Where the tail boom joins the middle of the fuselage, the skins need a frame to hold their shape. Yours is the forward one of two that are glued face to face.

Datum: the frame's front face, on the hull's axis. There the hull's outside is a superellipse of exponent 2.35, with a half width of 211.0 mm and a half height of 340.8. Going aft it shrinks by 0.11 mm per mm at the sides and 0.18 at top and bottom. The skin is 0.8 mm thick and is glued to your rim. It ends at your rear face, where the boom's skin begins; glass tape 60 mm wide laps the two on the outside, all round but for the cover. Inside, a glass angle joins the skin to your front face and takes 14 mm of it, up to near the cover. The other frame's front face is 3 mm behind the datum. A lift-off cover rests on the top, held by tape and a sealant that peels, so that the parachute's rocket can tear it off.

Tail cables pass within 90 mm of the axis, and a hand must reach through.

A hard tail landing sends about 4 kN of shear through the joint, mostly in the skins and their tape. Dry interior. Six a year.

Most of the shear passes from skin to skin through the tape, so this piece only has to keep them in shape and give them a glued edge. A ring does that and leaves the middle open for cables and a hand.

I cut it by laser from 3 mm 6061 plate, which fills the space to the second frame. It needs no tool and no bend.

At its rear face the rim lies 0.9 mm under the hull's surface: 0.8 for the skin and 0.1 for glue. Because the hull narrows aft and a laser cuts square, the outline is set so that the plate's edge doesn't push the skin out at its rear face. Glue fills the wedge that this leaves: at the front face it is about 0.4 mm thick at the sides, and 0.6 at the bottom. Under the cover the gap gets only the sealant that peels, never glue, which would hold the cover down.

The opening starts 36 mm inside the hull's surface at the sides, top and bottom, so the band is about 35 mm wide. That gives the neighbouring frame a broad glued face, and the glass angle its 14 mm. There are no holes to drill.

CAD program (CadQuery, mm):

```python
"""Hatch frame. x to the right, y up, z aft from the front face; the hull's axis is at y = -279.6."""

import math
import cadquery as cq

BOND = 0.1
HULL = [(60, 60, -377, -499), (200, 106, -304, -560), (450, 166, -184, -636), (770, 217, -52, -704), (1230, 260, 96, -764), (1770, 282, 184, -784),
        (2300, 278, 184, -748), (2900, 242, 112, -672), (3550, 172, 6, -556), (4330, 90, -62, -396), (4700, 58, -72, -318), (5060, 26, -76, -246)]
HULL_FULLNESS = 2.35  # 2 is an ellipse
HULL_SKIN = 0.8
CANOPY_END = 1770
HATCH_END = 3210
TAIL_END = 5030
FRAMES = {"canard": (321, 3), "hinge": (440, 5), "foot": (590, 3), "panel": (860, 3), "seat": (CANOPY_END - 2, 4), "cradle": (1930, 3), "spar": (2100, 3),
          "parachute": (2540, 3), "saddle": (2930, 2), "hatch": (HATCH_END - 3, 3), "root": (HATCH_END, 2), "boom": (3880, 2), "fin": (4500, 3),
          "stub": (4700, 4), "tail": (4866, 3), "end": (TAIL_END - 3, 3)}
FRAME_WIDTH = 36


def steps(a, b, count=48):
    return [a + (b - a) * k / count for k in range(count + 1)]


def fair(rows, at):
    """The row at `at`, on smooth curves through the rows."""
    xs = [r[0] for r in rows]
    rates = [[(v - u) / (b[0] - a[0]) for u, v in zip(a, b)] for a, b in zip(rows, rows[1:])]
    inner = [[(p * (c - b) + q * (b - a)) / (c - a) for p, q in zip(rates[i], rates[i + 1])] for i, (a, b, c) in enumerate(zip(xs, xs[1:], xs[2:]))]
    first, last = ([(3 * r - s) / 2 for r, s in zip(rates[i], (inner or rates)[i])] for i in (0, -1))
    slopes = [first, *inner, last]
    k = min(max(sum(x <= at for x in xs) - 1, 0), len(rows) - 2)
    h = xs[k + 1] - xs[k]
    t = (at - xs[k]) / h
    return [(1 + 2 * t) * (1 - t) ** 2 * a + t * (1 - t) ** 2 * h * p + t * t * (3 - 2 * t) * b + t * t * (t - 1) * h * q
            for a, b, p, q in zip(rows[k], rows[k + 1], slopes[k], slopes[k + 1])]


def hull_point(s, v):
    """The fuselage at station s; v runs from the keel (-1) over the right side to the spine (0) and down the left side (1)."""
    _, half, top, bottom = fair(HULL, s)
    across, up = -math.sin(math.pi * v), math.cos(math.pi * v)
    r = (abs(across) ** HULL_FULLNESS + abs(up) ** HULL_FULLNESS) ** (-1 / HULL_FULLNESS)
    return cq.Vector(half * r * across, -s, (top + bottom) / 2 + (top - bottom) / 2 * r * up)


def under(surface, u, v, depth, plate=0.0):
    """The point of section u that lies `depth` under the surface; a square-edged plate of that thickness about u stays at least that deep at both faces."""
    along, around = surface(u + 0.5, v) - surface(u - 0.5, v), surface(u, v + 1e-4) - surface(u, v - 1e-4)
    axis = cq.Vector(0, -1, 0) if surface is hull_point else cq.Vector(1, 0, 0)
    inward, normal = axis.cross(around).normalized(), along.cross(around).normalized()
    return surface(u, v) + inward * ((depth + abs(normal.dot(axis)) * plate / 2) / abs(inward.dot(normal)))


def hull_section(station, thickness, depth=HULL_SKIN + BOND):
    """The outline points of a plate that stands across the fuselage, `depth` under its surface."""
    points = [under(hull_point, station + thickness / 2, v, depth, thickness) for v in steps(-1, 1, 64)[:-1]]
    return [(p.x, p.z) for p in points]


def hull_opening(station, width):
    """The outline points of the opening of a ring frame of that width."""
    _, half, top, bottom = fair(HULL, station)
    middle = (top + bottom) / 2
    points = [hull_point(station, v) for v in steps(-1, 1, 32)[:-1]]
    return [(p.x * (1 - width / half), middle + (p.z - middle) * (1 - width / (top - middle))) for p in points]


name = "hatch"

station, thickness = FRAMES[name]
result = (
    cq.Workplane("XY")
    .spline(hull_section(station, thickness), periodic=True, makeWire=True)
    .spline(hull_opening(station, FRAME_WIDTH), periodic=True, makeWire=True)
    .extrude(thickness)
)
```
